- Carries a toothed wheel that tensions a belt in a robot's wrist, and sets the tension.
- Datum: the pocket's floor and an M4 thread in it. The belt joins two equal pulleys 149.5 mm apart; the thread lies 34 mm from one pulley's axis and 7.5 mm above the line between them.
- The wheel's hub has a 15 mm bore, is 11 mm wide and must start 17.6 mm above the floor. It pushes up on the upper run.
- Setting range: at least 1 mm of belt taken up and 0.5 mm let out.
- A second belt passes round the post, 5.6 to 14.6 mm above the floor; its teeth can come within 7.5 mm of the thread's axis.
- A cover lies 34 mm above the floor.
- Load: 40 N at the wheel. 1,000 a year.

I set the tension by turning an eccentric: the screw's hole lies 4 mm off the post's axis. Half a turn lifts the wheel from 4 mm below its middle place to 4 mm above, which covers the range. One M4 × 35 screw then clamps it, and a 4 mm hole in the top takes a pin spanner.

A plain 18 mm foot would swing into the second belt. So I mill the foot down to a 9 mm neck round the screw, not round the post, for the first 16.1 mm. It stays 3 mm clear of that belt however the post is turned. A 1.5 mm shoulder remains under the wheel's hub.

The neck is the weak spot: 40 N at 23 mm, on a 9 mm ring with a 4.5 mm hole, gives 14 MPa, which is little for C45. The post is turned, drilled off centre, milled, then ground to 15.01 mm for the hub. At 29 mm high it leaves room for the screw's head.

CAD program (build123d, mm):

```python
"""A5 tensioner post. It stands on the pocket's floor at z = 0; the origin is on the post's axis, and the M4 thread's axis is at x = 4."""

import math
from typing import NamedTuple
from build123d import *

PITCH = {2.5: 0.45, 3: 0.5, 4: 0.7, 5: 0.8, 6: 1, 8: 1.25, 10: 1.5, 12: 1.75, 16: 2}
CLEARANCE = {2.5: 2.9, 3: 3.4, 4: 4.5, 5: 5.5, 6: 6.6, 8: 9, 12: 14}
COUNTERBORE = {3: 6.5, 4: 8.5, 5: 10, 6: 11, 8: 15}
WAYS = {"+X": (1, 0, 0), "-X": (-1, 0, 0), "+Y": (0, 1, 0), "-Y": (0, -1, 0), "+Z": (0, 0, 1), "-Z": (0, 0, -1)}


def face(way, x=0, y=0, z=0):
    """A plane through a point that looks along one of the axes."""
    return Plane(origin=(x, y, z), x_dir=(0, 1, 0) if "X" in way else (1, 0, 0), z_dir=WAYS[way])


def corners(u, v):
    return [(u, v), (-u, v), (-u, -v), (u, -v)]


class Seat(NamedTuple):
    """A round machined face or bore: it stands on its floor, and may have a lead-in at the given height."""
    floor: Plane
    d: float
    height: float
    lead: float = 0


class Flat(NamedTuple):
    """A milled flat or pocket with round corners, standing on its floor."""
    floor: Plane
    length: float
    width: float
    r: float
    height: float


class Holes(NamedTuple):
    """Like holes that go into a face. Tapped ones are d at the thread; sunk is the depth of a counterbore above the mouth."""
    mouth: Plane
    at: list
    d: float
    depth: float
    tapped: bool = False
    sunk_d: float = 0
    sunk: float = 0
    pitch: float = 0

    @property
    def lead(self):
        return self.pitch or PITCH[self.d]

    @property
    def drill(self):
        return round(self.d - self.lead + 0.001, 1) if self.tapped else self.d

    @property
    def drilled(self):
        return self.depth + 2 * self.lead if self.tapped else self.depth


class Screws(NamedTuple):
    """A set of screws whose heads bear on one plane; grip is what they pass through before their thread."""
    size: int
    length: int
    under: Plane
    at: list
    grip: float
    kind: str = "ISO4762"

    @property
    def name(self):
        return f"{self.kind} M{self.size}x{self.length}"

    def clear(self, sunk=0, beyond=4):
        return Holes(self.under, self.at, CLEARANCE[self.size], self.grip + beyond, False, COUNTERBORE.get(self.size, 0), sunk)

    def tapped(self):
        return Holes(self.under.offset(-self.grip), self.at, self.size, self.length - self.grip + 2 * PITCH[self.size], True)

    def places(self, frame):
        return [frame * self.under.location * Pos(u, v) for u, v in self.at]


class Notch(NamedTuple):
    """The V that a zeroing gauge's pin drops into; it runs along the x of its face."""
    top: Plane
    length: float = 6
    depth: float = 1.5


class Bearing(NamedTuple):
    name: str
    bore: float
    outside: float
    width: float
    grams: int = 0


K6 = 0.01  # how tight a bearing's ring sits
GEAR_BEARING = Bearing("double row angular contact ball bearing 3202-2RS 15x35x15.9", 15, 35, 15.9, 66)
BELT_PITCH = 5
PITCH_LINE = 0.57
FORK_TEETH = 20
FORK_FACE = 11
A5_CROSS_X, A6_CROSS_X = -149.5, -109.5
MITRE_BACK = 22.5
SHIM_T = 1
GEAR_BEARING_AT = MITRE_BACK + SHIM_T
POCKET_FLOOR = GEAR_BEARING_AT + GEAR_BEARING.width
A6_TEETH_AT, A5_TEETH_AT = 44, 57  # the two belt planes, from the middle of the wrist
FORK_BELT_SPARE, ECCENTRIC = 1, 4  # how much longer a belt is than its two pulleys need
POST_FOOT, POST_SPANNER = 18, (4, 6)  # the hole for a pin spanner: diameter and depth
POST_NECK = (9, A5_TEETH_AT - POCKET_FLOOR - 1.5)  # the A5 post stands in the A6 belt's loop on a neck round its screw: diameter and length
TENSIONER = Bearing("toothed idler HTD 5M, 20 teeth, 11 wide, with sealed ball bearing, bore 15", 15, FORK_TEETH * BELT_PITCH / math.pi - 2 * PITCH_LINE, FORK_FACE, 36)
FORK_BELTS = {"A5": (A5_CROSS_X, -38, A5_TEETH_AT), "A6": (A6_CROSS_X, -66, A6_TEETH_AT)}  # places of the cross shaft and the tensioner, and the belt's plane
TENSIONER_AT = {axis: (x, round(math.sqrt(2 * FORK_BELT_SPARE * x * (cross - x) / -cross), 1)) for axis, (cross, x, _) in FORK_BELTS.items()}
TENSIONER_SCREWS = {axis: Screws(4, length, face("-Y", x + ECCENTRIC, 6 - length - POCKET_FLOOR, z), [(0, 0)], length - 6) for (axis, (x, z)), length in zip(TENSIONER_AT.items(), (35, 25))}


def spun(profile, plane=Plane.XY):
    """A solid of revolution from radii and heights."""
    points = [(r, 0, z) for r, z in profile]
    return plane * Solid.revolve(Face(Wire.make_polygon([p for p, q in zip(points, points[1:] + points[:1]) if p != q])), 360, Axis.Z)


def outline(points, inset=0.0, r=0.0):
    """A closed outline, anticlockwise, with its sides moved in and its corners rounded."""
    moved = []
    for a, b, c in zip(points[-1:] + points, points, points[1:] + points[:1]):
        n, m = (Vector(p[1] - q[1], q[0] - p[0]).normalized() for p, q in ((a, b), (b, c)))
        moved.append(Vector(b) + (n + m) * (inset / (1 + n.dot(m))))
    shape = Face(Wire.make_polygon(moved))
    return (shape.fillet_2d(r, shape.vertices()) if r else shape).outer_wire()


def slab(plane, points, start, end, r=0.0):
    return Solid.extrude(Face(plane.offset(start) * outline(points, 0, r)), plane.z_dir * (end - start))


def cutter(feature):
    """The room that a machined feature takes."""
    if isinstance(feature, Seat):
        r, h, lead = feature.d / 2, feature.height, feature.lead
        return [spun([(0, 0), (r, 0), (r, h - lead), (r + lead, h), (0, h)], feature.floor)]
    if isinstance(feature, Flat):
        return [slab(feature.floor, corners(feature.length / 2, feature.width / 2), 0, feature.height, feature.r)]
    if isinstance(feature, Notch):
        return [Solid.make_loft([feature.top.offset(r - feature.depth) * outline(corners(feature.length / 2 + r, r), 0, 0.98 * r) for r in (0.05, feature.depth + 1)], ruled=True)]
    r, core, top = feature.d / 2, feature.drill / 2, feature.sunk
    mouth = [(0, top), (feature.sunk_d / 2, top), (feature.sunk_d / 2, 0)] if top else [(0, 0)]
    point = 0.6 * core if feature.d < 26 else 0
    hole = spun([*mouth, (r, 0), (r, -feature.depth), (core, -feature.depth), (core, -feature.drilled), (0, -feature.drilled - point)])
    return [feature.mouth.location * Pos(u, v) * hole for u, v in feature.at]


def machine(*features):
    """Cuts seats, flats, notches and holes from the piece being built."""
    add([room for feature in features for room in cutter(feature)], mode=Mode.SUBTRACT, clean=False)


def stepped(steps, bore=0.0, chamfer=0.5):
    """The profile of a shaft from its steps (diameter, from, to), with a chamfer wherever a step stands free."""
    profile = []
    for k, (d, start, end) in enumerate(steps):
        before, after = steps[k - 1][0] if k else 0, steps[k + 1][0] if k + 1 < len(steps) else 0
        first, last = (min(chamfer, (d - other) / (4 if d - other > 0.5 else 2)) if other < d else 0 for other in (before, after))
        profile += [(d / 2 - first, start), (d / 2, start + first), (d / 2, end - last), (d / 2 - last, end)]
    profile = [(bore / 2, steps[0][1]), *profile, (bore / 2, steps[-1][2])]
    return [p for p, q in zip(profile, profile[1:] + [None]) if p != q]


def post_profile(axis, stock=0.0):
    """A tensioner's post, from its foot on z = 0; the wheel's hub is pressed on down to its shoulder."""
    shoulder = FORK_BELTS[axis][2] - POCKET_FLOOR
    return stepped([(POST_FOOT, 0, shoulder), (TENSIONER.bore + K6 + stock, shoulder, TENSIONER_SCREWS[axis].grip)])[1:-1]


def post_holes(axis):
    length = TENSIONER_SCREWS[axis].grip
    return [Holes(face("+Z", z=length), [(ECCENTRIC, 0)], CLEARANCE[4], length), Holes(face("+Z", z=length), [(-ECCENTRIC, 0)], *POST_SPANNER)]


def tensioner_post(axis):
    profile = post_profile(axis)
    with BuildPart() as post:
        add(spun([(0, 0), *profile, (0, profile[-1][1])]))
        machine(*post_holes(axis))
    return post.part


d, length = POST_NECK
with BuildPart() as post:
    add(tensioner_post("A5"))
    with BuildSketch():
        Circle(POST_FOOT)
        with Locations((ECCENTRIC, 0)):
            Circle(d / 2, mode=Mode.SUBTRACT)
    extrude(amount=length, mode=Mode.SUBTRACT)

result = post.part
```
